Two ball bearings, 20 × 32 × 7 mm, guide the turning wrist of a robot arm. Between their outer rings goes a stationary part that passes the clamping force from one to the other.

- The bearings share one 32 mm bore, and their facing sides must stand 4 mm apart.
- Outer rings: side faces from 24.3 to 32 mm in diameter.
- Inside it turns another spacer, 23.5 mm across and also 4 mm long, between the inner rings. Unequal lengths would load the balls.
- Clamping force: up to 8 kN.
- It must drop into the bore by hand.
- Grease is present; 100 a year.

Length decides everything here: it must match the inner spacer's 4 mm, or the clamp will force the balls sideways. C45 steel, turned from tube and faced to length, holds that size under load better than aluminium would.

The outside is 31.9 mm, a tenth under the bore, so the ring drops in by hand yet stays centred. The bore is 27 mm. That keeps 1.75 mm all round from the turning spacer and stays well clear of the inner rings, while the ring still bears on the outer rings' faces.

The remaining wall of 2.45 mm has an area of 227 mm². At 8 kN this gives 35 MPa, so it hardly shortens.

The part in FreeCAD (millimetres):

```python
"""Outer spacer."""

import FreeCAD as App
import Part
from FreeCAD import Vector

BEARING_6804 = (20, 23.8, 24.3, 32, 7)
WRIST_BEARINGS_Z = (145, 156)


def ring(bore, d, start, end):
    outer = Part.makeCylinder(d / 2, end - start, Vector(0, 0, start))
    inner = Part.makeCylinder(bore / 2, end - start + 2, Vector(0, 0, start - 1))
    return outer.cut(inner)


bore = BEARING_6804[3] - 5
d = BEARING_6804[3] - 0.1

spacer = ring(bore, d, WRIST_BEARINGS_Z[0] + BEARING_6804[4], WRIST_BEARINGS_Z[1])

result = spacer
Part.show(result)
```
